On the forearm of a fruit-picking robot, one cover must protect the wrist motor and hold a depth camera that looks 42° to the left of the forearm's line; 40 a year, in damp air with drips. From the wrist axis and the forearm's top face, the 57 mm motor and the cables beside it reach 38 mm out and 75 mm up, and M4 threads lie 37 mm ahead on the right and 37 mm behind on both sides, each 39 mm off the centreline. The forearm's top is 96 mm wide and ends 46 mm ahead; the motor stands in a 76 mm hole, from which an open cable slot 24 mm wide runs back to 59 mm behind the axis, and from 76 mm behind, the elbow's bearing housing hangs to 2 mm above the forearm. The camera is 42 × 42 × 23 mm, centred 54 mm up, with three M3 threads in its left side and a 48 × 48 × 1.5 mm glass in front; the forearm folds 130° each way, and 131° at its hard stops, under an upper arm 104 mm wide, which ends round the elbow axis 125 mm behind and starts 16 mm up.

Folding sets the size. At the hard stop, 131°, the wrist axis lies 125 × sin 49° = 94.3 mm from the upper arm's centreline, so 42.3 mm remain to its side. A drum of 41 mm radius passes with 1.3 mm to spare, and with a 2.5 mm wall it still clears the cable. It is 88 mm high, which leaves room above the cable's arch.

The camera sits in a square nose that grows out of the drum at 42°. It goes in from the drum's open underside, and three screws through the left cheek hold it. The glass is bonded into a 1.5 mm recess, flush with the face.

Drum, turned nose and flat foot in one piece suit powder printing in PA12, and 40 a year don't justify a mould. The foot has a rebate round its edge for a foam seal, squeezed to 2 mm, while the foot itself bears on the forearm.

The part in FreeCAD (millimetres):

```python
"""Camera housing. Printed: a drum over the wrist motor, and a nose for the depth camera that is turned toward the row.
x points the way the camera looks, 42 degrees to the left of the forearm's line."""

import FreeCAD as App
import Part
from FreeCAD import Vector

LINK_2_HALF = 48
LINK_2_END = 46
CAMERA_TURN, CAMERA_NOSE, CAMERA_HALF, CAMERA_R, CAMERA_H, CAMERA_Z = 42, 56, 35, 41, 88, 54
CAMERA_FOOT = ((-68, LINK_2_END - 1), LINK_2_HALF - 1)
SEAM = 2
X, Y, Z = Vector(1, 0, 0), Vector(0, 1, 0), Vector(0, 0, 1)


def both(size, middle=0):
    return middle - size, middle + size


CLEARANCE = {2.9: 3.4, 3: 3.4, 3.5: 3.9, 4: 4.5, 5: 5.5, 6: 6.6, 8: 9, 10: 11}
COUNTERBORE = {2.9: 6.2, 3: 6.2, 3.5: 7.2, 4: 7.8, 5: 9.5, 6: 11, 8: 14.5}


def block(xs, ys, zs):
    return Part.makeBox(xs[1] - xs[0], ys[1] - ys[0], zs[1] - zs[0], Vector(xs[0], ys[0], zs[0]))


def edges_along(solid, axis):
    return [e for e in solid.Edges if abs(e.tangentAt(e.FirstParameter).dot(axis)) > 0.999]


def turned_to_link(solid):
    return solid.rotated(Vector(0, 0, 0), Z, -CAMERA_TURN)


def camera_foot(inset, zs):
    (back, front), side = CAMERA_FOOT
    foot = block((back + inset, front - inset), both(side - inset), zs)
    return turned_to_link(foot.makeFillet(5 - inset, edges_along(foot, Z)))


nose, w, top, low = CAMERA_NOSE, CAMERA_HALF, CAMERA_H, 2 * CAMERA_Z - CAMERA_H

drum = Part.makeCylinder(CAMERA_R, top)
drum = drum.makeChamfer(3, [e for e in drum.Edges if e.CenterOfMass.z > top - 0.01])

head = block((-8, nose), both(w), (low, top))
head = head.makeChamfer(4, edges_along(head, X))
head = head.makeChamfer(2.5, [e for e in head.Edges if e.CenterOfMass.x > nose - 0.01])

chin_points = [(0, 4), (40, 4), (nose - 8, low), (0, low), (0, 4)]
chin = Part.Face(Part.makePolygon([Vector(x, -(w - 6), z) for x, z in chin_points]))
chin = chin.extrude(Vector(0, 2 * (w - 6), 0))

cheeks = block((0, 50), both(w + 4), (low + 8, top - 30))
cheeks = cheeks.makeChamfer(3, edges_along(cheeks, Z))

piece = drum.multiFuse([
    camera_foot(3.2, (0, SEAM)),  # leaves a rebate for the gasket
    camera_foot(0, (SEAM, 4)),
    head,
    chin,
    cheeks,
]).removeSplitter()

piece = piece.cut(Part.makeCylinder(CAMERA_R - 2.5, top - 2.5))
piece = piece.cut(block((0, nose - 2.5), both(21.3), both(21.3, CAMERA_Z)))
piece = piece.cut(block((nose - 2.5, nose), both(20), both(20, CAMERA_Z)))
piece = piece.cut(block((nose - 1.5, nose), both(24.3), both(24.3, CAMERA_Z)))  # seat of the window

# Camera screws, M3, from both cheek and nose side
for x, z in [(36, CAMERA_Z + 14), (47, CAMERA_Z + 14), (36, CAMERA_Z - 12)]:
    start = Vector(x, w + 4, z)
    piece = piece.cut(Part.makeCylinder(CLEARANCE[3] / 2, w - 21 + 4, start, -Y))
    piece = piece.cut(Part.makeCylinder(COUNTERBORE[3] / 2, 4, start, -Y))

# Housing screws, M4, through the foot
for x, y in [(37, -39), (-37, -39), (-37, 39)]:
    piece = piece.cut(turned_to_link(Part.makeCylinder(CLEARANCE[4] / 2, 4, Vector(x, y, 0))))

result = piece.removeSplitter()
Part.show(result)
```
